A bent plate on a cart's nose rocks about a 10 mm pin to free the cart from its tow chain, and two of these pieces join the plate to the pin and stop its swing at 20°. From the pin's axis, at rest, the push plate (130 mm wide, 6.35 mm thick) has its rear face 22.7 mm ahead, measured square to it, and leans 11° forward at the bottom; the top leg's underside is 23.7 mm up, with an 8 mm inside bend; the fixed stop face is upright, 23.2 mm behind. The bumper pushes with up to 3 kN, 96 mm down the plate, and the pin's lugs leave 91.8 mm between them for both pieces. Needed: 40 a year, for indoor use.

One flat piece can be hinge, brace and stop at once, so I cut it by laser from 6.35 mm S235 and weld it behind the push plate.

Its front edge follows the plate to 70 mm below the pin. The plate then overhangs by only 26 mm to the point of the push: 3,000 x 26 / 874 mm³ = 89 MPa. The corner is cut off straight to clear the inside bend.

The heel is a flat, 12 mm long, set 20° off upright, so that it meets the stop face squarely at the end of the swing, 40 to 52 mm below the pin. By levers it takes 3 x 96 / 46 = 6.3 kN, or 3.1 kN an ear, which is 41 MPa on 76 mm². A point contact would dent.

Round the 10.2 mm hole the eye has a 14 mm radius. The hole is drilled in line with the other ear's after welding.

The part in build123d (millimetres):

```python
"""Rocker ear. Braces the push plate; its heel is the rocker's stop."""

from math import acos, atan2, cos, degrees, hypot, radians, sin, tan
from build123d import *

INCH = 25.4
T5 = 4.76
T6 = 6.35
RAIL_H = 6 * INCH
BEAM_H = 3 * INCH
FLOOR_GAP = 1.5 * INCH
RAIL_TOP = FLOOR_GAP + RAIL_H
NOSE_FRONT = -308
NOSE_TOP = RAIL_TOP + BEAM_H
SLEEVE_FLANGE_T = 3
SMALL_HOLE_D = 10.2
ROCKER_X, ROCKER_Z = -336, 246
ROCKER_BEND_R = 8
ROCKER_LEAN = 11
ROCKER_SWING = 20  # until the ears' heels meet the fixed stop face
ROCKER_UNDER = NOSE_TOP + SLEEVE_FLANGE_T
EAR_R = 14
EAR_DROP, EAR_HEEL = 70, (52, 40)  # below the pivot
BUMPER_X, BUMPER_Z, HANGER_L, BUMPER_LEAN = -365, 244, 99, 18
BAR_D = 7 / 8 * INCH


def polar(length, angle, start=(0, 0)):
    return start[0] + length * cos(radians(angle)), start[1] + length * sin(radians(angle))


def turned(point, angle, start=(0, 0)):
    return polar(point[1], angle + 90, polar(point[0], angle, start))


def heading(a, b):
    return degrees(atan2(b[1] - a[1], b[0] - a[0]))


def apart(a, b):
    return hypot(b[0] - a[0], b[1] - a[1])


def from_rocker(point, swing):
    """A point as seen from the rocker's pivot, with its push plate upright."""
    return turned((point[0] - ROCKER_X, point[1] - ROCKER_Z), ROCKER_LEAN - swing)


def rocker_corner(ahead, up):
    """Where a face of the push plate, so far ahead of the rocker's pivot, is so high above it."""
    return up * tan(radians(ROCKER_LEAN)) - ahead / cos(radians(ROCKER_LEAN)), up


BUMPER_BAR = polar(HANGER_L, 270 - BUMPER_LEAN, (BUMPER_X, BUMPER_Z))
ROCKER_FACE = -from_rocker(BUMPER_BAR, 0)[0] - BAR_D / 2


def tangent(point, centre, radius, way):
    """Where a line from point touches the circle."""
    return polar(radius, heading(centre, point) + way * degrees(acos(radius / apart(centre, point))), centre)


def eye_outline(points, centre, radius):
    """Straight edges through points (anticlockwise), closed by a round end about centre."""
    start, end = tangent(points[-1], centre, radius, 1), tangent(points[0], centre, radius, -1)
    first = heading(centre, start)
    with BuildSketch() as shape:
        with BuildLine():
            Polyline(end, *points, start)
            ThreePointArc(start, polar(radius, first + (heading(centre, end) - first) % 360 / 2, centre), end)
        make_face()
    return shape.sketch


back, under, relief = ROCKER_FACE - T6, ROCKER_UNDER - ROCKER_Z, ROCKER_BEND_R
corner = rocker_corner(back, under)
toe = [turned((out - back, -EAR_DROP), -ROCKER_LEAN) for out in (0, T6)]
heel = [turned((NOSE_FRONT - T5 - ROCKER_X, -down), -ROCKER_SWING) for down in EAR_HEEL]
with BuildPart() as ear:
    extrude(eye_outline([(EAR_R - 4, under), polar(relief, 0, corner), polar(relief, 270 - ROCKER_LEAN, corner), *toe, *heel], (0, 0), EAR_R), T6 / 2, both=True)
    Hole(SMALL_HOLE_D / 2)

result = ear.part
```
